Design the right rear leg of a small walking toy beetle. It pushes the bug along and keeps its tail from dropping.

Measure from the crank's axis, at the middle of the leg's channel. The channel rises outward by 12°.

- Crank pin: 1.8 mm across, 2.25 mm long, circling at 2.2 mm radius, up to 1,500 rpm.
- Fixed guide pin: 1 mm across, parallel to the crank, 5.76 mm outward.
- Channel height: 2.42 mm. The body wall's outer face is 8 mm outward. The leg's window in it is 6.8 mm from front to rear, centred on the crank.
- Floor: 15.7 mm below.
- The body's tail overhangs the crank by 10.1 mm, and at mid-swing the foot should stand at least that far back.
- A blunt upper point should beat the floor when the bug rolls on its side.
- Loads: 1 N at the foot, and falls of the 25 g bug from 0.85 m.
- Quantity: 100,000 a year.

The foot has to stand behind the tail while the arm works straight out from the body. So the blade below the knee is raked backward by 0.6 mm for each millimetre of drop, which puts the foot 10.7 mm behind the arm.

The leg is one polycarbonate moulding, for toughness in falls. Its arm is 3.5 mm wide and 2.3 mm thick, with 0.12 mm of play in the channel. A 1.92 mm eye turns on the crank pin. The guide slot, 1.12 mm wide, has 4.6 mm between its end centres for a sliding stroke of 4.4 mm.

The knee begins 11.4 mm from the eye. With the crank innermost that is 9.2 mm from the axis, clear of the wall at 8. The foot tapers to 1 × 1.4 mm. Above the knee a short spike ends 10.7 mm over the arm, with a flat tip to keep it blunt.

The part in build123d (millimetres):

```python
"""Right rear leg.

The origin is the middle of the eye, halfway up the arm; it circles 2.2 mm from the crank's axis.
The leg is built toward +x and then mirrored, so outward is -x. +y is to the rear, and +z is up, square to the arm.
"""

from math import sqrt
from build123d import *

PLAY = 0.12  # of the eye on the crank pin, and of the slot on the guide pin
LEG_PITCH = 14.2
GUIDE_U = {"front": 15.3, "middle": 15.8, "rear": 15.3}
MODULE = 0.4
CRANK_TEETH = 24
PINION_TEETH = 16
WORM_MODULE = 0.5
WHEEL_TEETH = 17
WORM_R = 1.6
WHEEL_R = WORM_MODULE * WHEEL_TEETH / 2
WHEEL_U = WORM_R + WHEEL_R
CRANK_U = WHEEL_U + sqrt((MODULE * (CRANK_TEETH + PINION_TEETH) / 2) ** 2 - (LEG_PITCH / 2) ** 2)
THROW, CRANK_PIN_D = 2.2, 1.8
GUIDE_D = 1
ARM = 2.3
ARM_WIDTH, ARM_LENGTH, GUIDE_SLOT = 3.5, 12.4, GUIDE_D + PLAY
EYE_R, EYE_BORE = 1.95, CRANK_PIN_D + PLAY
RAKE_FROM = -1.3
SHORT_BLADE = [(-11.5, 15.6, 18.4, 2.9), (-5, 14, 18.1, 3.9), (-1.8, 13.3, 17.7, 3.7)]
SHORT_KNEE = [(-2.7, 13.3, 18.1, 4.1), (RAKE_FROM, 11.7, 17.9, 4.1), (0.2, 11.4, 17.1, 4.1), (1.4, 11.9, 16.3, 3.9), (2, 13.1, 16.3, 3.6)]
SHORT_SPIKE = [(1, 13.2, 15.9, 3.4), (6, 14.6, 16.8, 2.6), (10.2, 16, 17.4, 1.6), (10.7, 16.3, 17.2, 1.1)]
SHORT_BARB = [(-12.4, 15.9, 16.6, 0.8), (-10, 14.5, 16.6, 1.5), (-9.2, 13.9, 14.7, 0.9)]
FRONT_LEG = dict(station="front", foot=(-18.75, 17.9), rake=-0.49, lean=0, blade=SHORT_BLADE, knee=SHORT_KNEE, spike=SHORT_SPIKE, barb=SHORT_BARB, knuckle=(16.3, 0.3, 1.3))
RIGHT_REAR_LEG = dict(FRONT_LEG, station="rear", foot=(-19.15, 18.1), rake=0.6, lean=-0.09)


def whole(half):
    """A symmetric outline from its half at +x."""
    return [*half, *((-x, y) for x, y in reversed(half))]


def lofted(sections, ruled=True):
    """A solid through (plane, corners) sections."""
    with BuildPart() as solid:
        for plane, corners in sections:
            with BuildSketch(plane):
                Polygon(*corners, align=None)
        loft(ruled=ruled)
    return solid.part


def slab(plane, corners, amount, both=False):
    with BuildPart() as solid:
        with BuildSketch(plane):
            Polygon(*corners, align=None)
        extrude(amount=amount, both=both, dir=plane.z_dir)
    return solid.part


def rake(leg, w):
    """How far the leg's middle lies behind its arm at the height w."""
    return leg["rake"] * max(0, RAKE_FROM - w) + leg["lean"] * max(0, w - 2)


def bevelled(leg, rows, ruled=False):
    """A loft through level, eight-sided sections."""
    sections = []
    for w, inner, outer, width in rows:
        u, v, a, b = (inner + outer) / 2, rake(leg, w), (outer - inner) / 2, width / 2
        sections.append((Plane.XY.offset(w), [(u + p * a, v + q * b) for p, q in whole([(0.45, -1), (1, -0.45), (1, 0.45), (0.45, 1)])]))
    return lofted(sections, ruled)


def leg_holes(leg, grow=0):
    with BuildSketch() as holes:
        Circle(EYE_BORE / 2 + grow)
        with Locations((GUIDE_U[leg["station"]] - CRANK_U, 0)):
            SlotCenterToCenter(2 * THROW + 0.2, GUIDE_SLOT + 2 * grow)
    return holes.sketch


leg = RIGHT_REAR_LEG
side = -1

w, u = leg["foot"]
(low, inner, outer, width), (high, _, _, thick) = leg["blade"][0], leg["knee"][0]
flute = [(low + 1, (inner + outer) / 2 - 0.2, (inner + outer) / 2 + 0.2, width), (high + 0.5, sum(leg["knee"][0][1:3]) / 2 - 0.6, sum(leg["knee"][0][1:3]) / 2 + 0.6, thick + 0.5)]
with BuildPart() as part:
    with BuildSketch():
        Circle(EYE_R)
        with Locations((ARM_LENGTH / 2 - ARM_WIDTH / 4, 0)):
            SlotOverall(ARM_LENGTH + ARM_WIDTH / 2, ARM_WIDTH)
    extrude(amount=ARM / 2, both=True)
    extrude(leg_holes(leg), amount=ARM, both=True, mode=Mode.SUBTRACT)
    chamfer([e for hole in part.faces().sort_by(Axis.Z)[0].inner_wires() for e in hole.edges()], 0.2)
    if "strut" in leg:
        add(slab(Plane.XZ, leg["strut"], ARM_WIDTH / 2 - 0.1, both=True))
    add(bevelled(leg, leg["knee"], ruled=True))
    add(bevelled(leg, [(w, u - 0.5, u + 0.5, 1.4), (w + 0.6, u - 0.85, u + 0.8, 2), *leg["blade"]], ruled=True))
    add(bevelled(leg, leg["spike"][:-1]))
    add(bevelled(leg, leg["spike"][-2:], ruled=True))
    add(bevelled(leg, leg["barb"], ruled=True))
    add(bevelled(leg, flute, ruled=True))
    with Locations((leg["knuckle"][0], 0, leg["knuckle"][1])):
        Sphere(leg["knuckle"][2], rotation=(90, 0, 0))
    if side < 0:
        mirror(about=Plane.YZ, mode=Mode.REPLACE)

result = part.part
```
